Between the shell of a round robot vacuum and the rim round its controls, an opening at the front of the top has to be closed, flush with a crown of 195 mm radius whose top is 77 mm above the floor. Measured from the floor and the body's centre, +y forward, the shell offers a ledge at z 54.6 inside a ring of 86.1 mm radius, and two 2 mm tabs at (±18.9, 70.5) with 5.8 mm sockets, for 2.6 x 8 mm thread-forming screws from below; the rim's front face is at y 60.5, its 2 mm flange runs under the opening 2.4 mm below the crown, and the next cover ends at x ±41.6. It meets only hands and dust, and 200,000 are needed a year.

The cover has to look right and locate itself; it carries almost nothing. Moulded ABS gives the curved face and the screw bosses in one shot.

The skin is 2 mm thick, which leaves 0.4 mm over the rim's flange. Along the outer arc a 1.6 mm wall runs down to the ledge and sets the height. Two 5.6 mm bosses drop into the tabs' sockets and centre the piece before the screws go in. Their pilots are 6.6 mm deep and end 1.6 mm under the outer face, so no screw breaks through.

The gaps are 1.2 mm at the ring and both sides, an even seam that hides small errors, and 0.2 mm at the rim. A chamfer under that edge leads it over the rim.

CAD program (FreeCAD, mm):

```python
"""Front cover."""

import FreeCAD as App
import Part
from FreeCAD import Vector
import math


def polar(radius, angle, centre=(0, 0)):
    return centre[0] + radius * math.cos(math.radians(angle)), centre[1] + radius * math.sin(math.radians(angle))


WALL = 2  # outer housings
THIN = 1.6  # inner housings
DRAFT = 0.7  # degrees
SLOPE = math.tan(math.radians(DRAFT))
PLAY = 0.2  # between two mouldings
FILLET = 0.6  # in inside corners
SCREW_D = 2.6
PILOT_D = 2.1
BOSS_D = 5.6
RADIUS = 115
HEIGHT = 77
CROWN_R = 195
RING_R, SEAM_GAP = 85.5, 1.2
LEDGE_Z = 54.6
COVER_SCREW_R = 73
FRONT_SCREW_ANGLES = (75, 105)
U_HALF = 46
U_CENTRE = -4.5
U_FRONT = 60.5
U_CORNER = 7
TONGUE_HALF = 41  # the front cover


def crown(depth=0):
    """The ball whose top lies that far under the crown."""
    ball = Part.makeSphere(CROWN_R - depth)
    ball.Placement = App.Placement(Vector(0, 0, HEIGHT - CROWN_R), App.Rotation(Vector(0, 1, 0), 90))
    return ball


def horseshoe(half, centre, front, corner, z):
    """A U that is round at the rear and square at the front."""
    side, shoulder = half - corner, front - corner
    right = polar(corner, 45, (side, shoulder))
    left = polar(corner, 135, (-side, shoulder))
    a = Vector(half, centre, z)
    b = Vector(half, shoulder, z)
    c = Vector(side, front, z)
    d = Vector(-side, front, z)
    e = Vector(-half, shoulder, z)
    f = Vector(-half, centre, z)
    curves = [
        Part.LineSegment(a, b),
        Part.Arc(b, Vector(*right, z), c),
        Part.LineSegment(c, d),
        Part.Arc(d, Vector(*left, z), e),
        Part.LineSegment(e, f),
        Part.Arc(f, Vector(0, centre - half, z), a),
    ]
    return Part.Face(Part.Wire([curve.toShape() for curve in curves]))


def boss(point, d, root, tip):
    """A round boss with draft, d across at the tip."""
    height = root - tip
    return Part.makeCone(d / 2, d / 2 + SLOPE * height, height, Vector(*point, tip))


def under_crown(room, depth):
    """A room that ends that far under the crown, with a fillet round its ceiling."""
    room = room.common(crown(depth)).Solids[0]
    ceiling = max(room.Faces, key=lambda face: face.CenterOfMass.z)
    return room.makeFillet(FILLET, ceiling.OuterWire.Edges)


def pilot(point, mouth, end):
    """The cones of a cored pilot hole for a thread-forming screw, with a lead-in."""
    depth = end - mouth
    taper = SLOPE * depth / 2
    base = Vector(*point, mouth)
    return [
        Part.makeCone(PILOT_D / 2 + taper, PILOT_D / 2 - taper, depth, base),
        Part.makeCone(SCREW_D / 2, PILOT_D / 2, 0.4, base),
    ]


def cover_screws(angles):
    return [polar(COVER_SCREW_R, a) for a in angles]


def u_outline(inset, z):
    return horseshoe(U_HALF - inset, U_CENTRE, U_FRONT - inset, max(U_CORNER - inset, 1), z)


def tongue(grow):
    half, rear = TONGUE_HALF + grow, U_FRONT - U_CORNER
    return Part.makeBox(2 * half, RADIUS - rear, HEIGHT - LEDGE_Z, Vector(-half, rear, LEDGE_Z))


def ring_cover(angles):
    """The disc inside the ring seam, with its rim, and bosses at those angles."""
    radius, screws = RING_R - SEAM_GAP / 2, cover_screws(angles)
    cover = Part.makeCylinder(radius, HEIGHT + 1 - LEDGE_Z, Vector(0, 0, LEDGE_Z))
    cover = cover.cut(under_crown(Part.makeCylinder(radius - THIN, HEIGHT), WALL))
    cover = cover.multiFuse([boss(point, BOSS_D, HEIGHT, LEDGE_Z) for point in screws]).removeSplitter()
    cover = cover.common(crown())
    for point in screws:
        for cone in pilot(point, LEDGE_Z, LEDGE_Z + 6.6):
            cover = cover.cut(cone)
    cover = cover.cut(u_outline(-PLAY, LEDGE_Z).extrude(Vector(0, 0, HEIGHT + 1 - LEDGE_Z)))
    spheres = [face for face in cover.Faces if isinstance(face.Surface, Part.Sphere)]
    ceiling = sorted(spheres, key=lambda face: face.Area)[-2]
    opening = sorted(ceiling.Wires, key=lambda wire: wire.Length)[-2]
    return cover.makeChamfer(0.7, opening.Edges)  # lead-in for the rim


def make_front_cover():
    return ring_cover(FRONT_SCREW_ANGLES).common(tongue(-SEAM_GAP / 2))


result = make_front_cover()
Part.show(result)
```
